We need the push handle for a 27 kg petrol washer. The datum is the centre between the tops of the two frame posts, 360 mm above the floor; x runs back, z up.

- Posts: 330 mm apart, 31.75 mm outside. Each carries a spigot, 28.3 mm in diameter and 80 mm high, with a crosswise M8 bolt at z = 43.
- Panel: 297.5 mm wide, between the legs, centred at x = 63, z = 436 and leaning back 25°. Four 4 mm pegs enter the legs, 55 mm above and below its centre along the slope.
- Hooks: 6 mm wire, crosswise through the left leg, seen from behind, at x = 24, z = 351 (hose) and through the right one at x = 101, z = 518 (gun).

The top must end 490 to 740 mm above the datum. The user pulls with 250 N. It stands outdoors. Yearly need: 50,000.

One U of S235 tube, 31.75 × 1.5 mm, matches the posts outside and slides over the spigots with 0.45 mm of clearance. Each leg rises straight, bends back 25° at z = 300 and turns into the crossbar, whose top is 611 mm above the datum.

The worst section is just above the spigot: 125 N × 534 mm / 1,030 mm³ = 65 MPa, with the pull square to that lever. All holes are drilled crosswise, so they lie near the neutral axis when the user pulls.

All four bends have a 63.5 mm radius, twice the diameter, so one bending tool makes them. About 248 mm of each sloping leg stays straight, and hooks and panel sit there.

After bending, a jig locates the holes: 8.5 mm for the bolts and 6.4 mm for the hooks through both walls, and 4.6 mm for the pegs through the inner wall only. Powder coating follows, so the cut edges are covered too.

The part in CadQuery (millimetres):

```python
"""Handle. The origin is on the floor: the brief's datum lies at x = 300, z = 360 here."""

from math import cos, radians, sin
import cadquery as cq

TUBE_D, TUBE_WALL, BEND_R, HALF_TRACK = 31.75, 1.5, 63.5, 165
TUBE_SIDE = HALF_TRACK + TUBE_D / 2
POST_X, POST_TOP = 300, 360
HANDLE_BEND_Z, HANDLE_LEAN, HANDLE_LEG = 660, 25, 326
KNOB_Z, BOLT_HOLE = 403, 8.5
PANEL_AT = 150
PEG_PITCH = 110
PEG_HOLE = 4.6
HOOK_D = 6
HOSE_HOOK_AT = 56
GUN_HOOK_AT = 240


def up_handle(distance):
    """The (x, z) place that far up the leaning leg from its bend."""
    lean = radians(HANDLE_LEAN)
    return POST_X + distance * sin(lean), HANDLE_BEND_Z + distance * cos(lean)


HANDLE_SIDE = [(POST_X, POST_TOP), (POST_X, HANDLE_BEND_Z), up_handle(HANDLE_LEG)]


def both_sides(side):
    return [(x, -HALF_TRACK, z) for x, z in side] + [(x, HALF_TRACK, z) for x, z in side[::-1]]


# bent tube
path = cq.Wire.makePolygon([cq.Vector(*p) for p in both_sides(HANDLE_SIDE)]).fillet(BEND_R)
tube = (
    cq.Workplane("XY", origin=(POST_X, -HALF_TRACK, POST_TOP))
    .circle(TUBE_D / 2)
    .circle(TUBE_D / 2 - TUBE_WALL)
    .sweep(path)
)

# bolt holes, through both legs
bolts = (
    cq.Workplane("XZ")
    .center(POST_X, KNOB_Z)
    .circle(BOLT_HOLE / 2)
    .extrude(TUBE_SIDE + 1, both=True)
)

# hook holes, one through each leg: hose on the left (-y), gun on the right (+y), seen from behind
hose_hook = (
    cq.Workplane("XZ")
    .center(*up_handle(HOSE_HOOK_AT))
    .circle((HOOK_D + 0.4) / 2)
    .extrude(TUBE_SIDE + 1)
)
gun_hook = (
    cq.Workplane("XZ")
    .center(*up_handle(GUN_HOOK_AT))
    .circle((HOOK_D + 0.4) / 2)
    .extrude(-(TUBE_SIDE + 1))
)

# peg holes, through the inner walls only
pegs = (
    cq.Workplane("XZ")
    .pushPoints([up_handle(PANEL_AT + k * PEG_PITCH / 2) for k in (-1, 1)])
    .circle(PEG_HOLE / 2)
    .extrude(TUBE_SIDE - TUBE_D + 4, both=True)
)

result = tube.cut(bolts).cut(hose_hook).cut(gun_hook).cut(pegs)
```
